This part carries the diamond point of a hardness tester and passes 1,471 N of axial compression into the tester's plunger, with no lasting slip. Take the plunger's ground Ø12 mm front face as datum. Behind it is a Ø6.35 H7 socket, 12.5 mm deep with a rough floor, and an M4 side screw with a Ø2.5 mm point centred 6 mm back, which only stops turning and dropping out.

Ahead of it, the finished tip lies at 15.65 mm. The stone is Ø2.8 mm at 14.2 mm, and its buried end is at 12.3 mm. It needs at least 0.5 mm of metal bed all round, pressed in place in a vacuum at about 960 °C and cooled in gas. The point is later lapped to a 120° cone, Ø1.5 mm at 15.25 mm, and the lap must touch nothing else. The part is handled with bare fingers. 5,000 are needed a year.

The socket floor is rough, so the force has to leave through a shoulder on the ground face. A Ø10 mm collar bears there at about 34 MPa. The shank, Ø6.34 mm for a sliding fit, only centres, and its end stops 1.15 mm off the floor. A Ø6 mm relief gives the grinding wheel's corner room, so the shoulder seats fully.

The flat is 0.34 mm deep, which keeps a small burr from the screw below the locating diameter. It is 2.86 mm wide for the 2.5 mm point.

The pocket is Ø4 mm with a 140° floor, straight from a stock drill, and leaves 0.59 mm beside the stone and at least 0.62 mm under it. The nose slopes at 115° so that it falls behind the 120° lap.

I turn it from stainless 420 bar. This steel resists fingerprints and hardens in gas from the pressing heat, so the stone never sees an oil quench. Shank and shoulder are ground afterwards in one setting.

The part in FreeCAD (millimetres):

```python
"""Holder. Shank, collar, body and nose in one; the collar's underside takes the test force.

Z = 0 is the shank's end and Z rises towards the tip; the plunger's front face is at Z = 11.35.
"""

import math

import FreeCAD as App
import Part
from FreeCAD import Vector

LENGTH = 27
CONE_ANGLE = 120
TIP_R = 0.2
EXPOSED_D = 1.5  # polished to 0.4 behind the tip; ISO 6508-2 asks 0.3
TIP_TO_SHOULDER = 15.65
NOSE_ANGLE = 115  # bond and steel fall away behind the point, clear of the lap
BODY_D = 9
COLLAR_D = 10
COLLAR_H = 2.1
COLLAR_FILLET = 0.4
EDGE_BREAK = 0.1
SOCKET_D = 6.35  # the 1/4 in plunger socket of a Rockwell tester
SHANK_PLAY = 0.01  # middle of g6, for a sliding fit in H7
SHANK_D = SOCKET_D - SHANK_PLAY
SHANK_L = 10  # at full diameter, from chamfer to neck
SHANK_CHAMFER = 0.4
NECK_D = 6  # relief, so that the shoulder seats on the plunger's face
NECK_RAMP = 30
NECK_FILLET = 0.15  # ends inside the socket's mouth
ACROSS_FLAT = 6  # the plunger's side screw bears on the flat
FLAT_L = 10.3
FLAT_FILLET = 0.5  # runs out just short of the neck
POCKET_D = 4
TIP_TO_FLOOR = 4  # to the point of the drilled pocket
DRILL_ANGLE = 140


def cone_height(d, angle):
    """Length over which a cone of that included angle widens by d."""
    return d / 2 / math.tan(math.radians(angle / 2))


APEX_Z = LENGTH + TIP_R / math.sin(math.radians(CONE_ANGLE / 2)) - TIP_R
EXPOSED_Z = APEX_Z - cone_height(EXPOSED_D, CONE_ANGLE)
FLOOR_Z = LENGTH - TIP_TO_FLOOR
FLOOR_H = cone_height(POCKET_D, DRILL_ANGLE)
SHOULDER_Z = LENGTH - TIP_TO_SHOULDER
COLLAR_Z = SHOULDER_Z + COLLAR_H
SHANK_Z = SHANK_CHAMFER + SHANK_L
NECK_Z = SHANK_Z + cone_height(SHANK_D - NECK_D, 2 * NECK_RAMP)
FLAT_X = ACROSS_FLAT - SHANK_D / 2


def on_nose(d):
    """Radius and height at which the nose is d across."""
    return d / 2, EXPOSED_Z - cone_height(d - EXPOSED_D, NOSE_ANGLE)


def lines(*points):
    """Edges through (x, z) points in the XZ plane."""
    return Part.makePolygon([Vector(x, 0, z) for x, z in points]).Edges


def corner_arc(x, z, dx, dz):
    """Quarter circle in the corner (x, z), from (x, z + dz) to (x + dx, z)."""
    k = 1 - math.sqrt(0.5)
    return Part.Arc(Vector(x, 0, z + dz),
                    Vector(x + k * dx, 0, z + k * dz),
                    Vector(x + dx, 0, z)).toShape()


section = Part.Wire(
    lines((0, 0), (SHANK_D / 2 - SHANK_CHAMFER, 0), (SHANK_D / 2, SHANK_CHAMFER),
          (SHANK_D / 2, SHANK_Z), (NECK_D / 2, NECK_Z),
          (NECK_D / 2, SHOULDER_Z - NECK_FILLET))
    + [corner_arc(NECK_D / 2, SHOULDER_Z, NECK_FILLET, -NECK_FILLET)]
    + lines((NECK_D / 2 + NECK_FILLET, SHOULDER_Z),
            (COLLAR_D / 2 - EDGE_BREAK, SHOULDER_Z),
            (COLLAR_D / 2, SHOULDER_Z + EDGE_BREAK), (COLLAR_D / 2, COLLAR_Z),
            (BODY_D / 2 + COLLAR_FILLET, COLLAR_Z))
    + [corner_arc(BODY_D / 2, COLLAR_Z, COLLAR_FILLET, COLLAR_FILLET)]
    + lines((BODY_D / 2, COLLAR_Z + COLLAR_FILLET), on_nose(BODY_D),
            # Pocket, left as drilled: the bond takes its shape
            on_nose(POCKET_D), (POCKET_D / 2, FLOOR_Z + FLOOR_H), (0, FLOOR_Z),
            (0, 0)))
holder = Part.Face(section).revolve(Vector(0, 0, 0), Vector(0, 0, 1), 360)

# Flat for the side screw
flat = Part.Wire(
    lines((FLAT_X + FLAT_FILLET, FLAT_L), (FLAT_X + SHANK_D / 2, FLAT_L),
          (FLAT_X + SHANK_D / 2, 0), (FLAT_X, 0), (FLAT_X, FLAT_L - FLAT_FILLET))
    + [corner_arc(FLAT_X, FLAT_L, FLAT_FILLET, -FLAT_FILLET)])
flat_cut = Part.Face(flat).extrude(Vector(0, SHANK_D, 0))
holder = holder.cut(flat_cut.translated(Vector(0, -SHANK_D / 2, 0)))

result = holder
Part.show(result)
```
